The open leg of an X-ray arch is a welded frame of steel tubes, 25 mm across. This piece ties its two outer tubes together, about two thirds of the way up.

- The tubes' centres lie 71 to each side of the leg's middle at this height.
- Each leans outward by 1 degree toward the top.
- The piece is welded to both, all round, and must look like part of the same frame, with nothing standing proud of the tubes.
- When the arch tilts by 18 degrees, its weight tries to push the frame sideways; this gives about 15 N m at each end of the piece.
- It is in full view, and gets touched and wiped.
- 120 a year.

To look like one frame it has the tubes' own diameter: 25 mm, with a 2 mm wall, in mild steel that welds easily. That section has a modulus of about 770 mm³, so 15 N m gives some 20 N/mm², far below what the steel or a sound weld bears.

The piece is sawn 129 long, and each end is notched with a 25 mm hole saw, so that it wraps round its neighbour and the weld runs along an even joint. The notches stop 0.4 mm short of the tubes, for the weld to fill. That gap also saves a special cut: a lean of 1 degree moves the tube's surface by only 0.2 mm either way over the height of the notch, so both ends can be cut square to the piece and the joint still closes.

A 3 mm hole in the underside is a vent. Without it, the piece, welded all round, would shut its air in, and the heat would drive that air out through the last of the weld and leave a pinhole. The hole is drilled before welding, at mid-length, where the sideways push bends the piece least; it is sealed before painting.

CAD program (CadQuery, mm):

```python
"""Upper outer rung."""

from math import radians, sin
import cadquery as cq

TUBE_D = 25
TUBE_WALL = 2
TRUSS_X = 59.5
LEAN = 1
WELD_GAP = 0.4
RUNG_Z = ((659, 617), (287, 308))
SIDES = (1, -1)

EAR = 6  # a notched tube ends this far short of its notch's axis


def tube_section(plane, d=TUBE_D, wall=TUBE_WALL):
    return cq.Workplane(plane).circle(d / 2).circle(d / 2 - wall)


def rung_notches(z):
    x = TRUSS_X + z * sin(radians(LEAN)) - WELD_GAP
    return [(s * x, 0) for s in SIDES]


def notch(notches):
    """The tubes that a rung meets, to cut its ends to fit, each given by a point on its axis."""
    return cq.Workplane("XY").pushPoints(notches).circle(TUBE_D / 2).extrude(60, both=True)


def rung(z):
    notches = rung_notches(z)
    tube = tube_section("YZ").extrude(notches[0][0] - EAR, both=True)
    # vent, in the underside
    vent = (
        cq.Workplane("XY", origin=(0, 0, -TUBE_D / 2 - 1))
        .circle(3 / 2)
        .extrude(TUBE_WALL + 2)
    )
    return tube.cut(notch(notches)).cut(vent)


def make_upper_outer_rung():
    return rung(RUNG_Z[0][0])


result = make_upper_outer_rung()
```
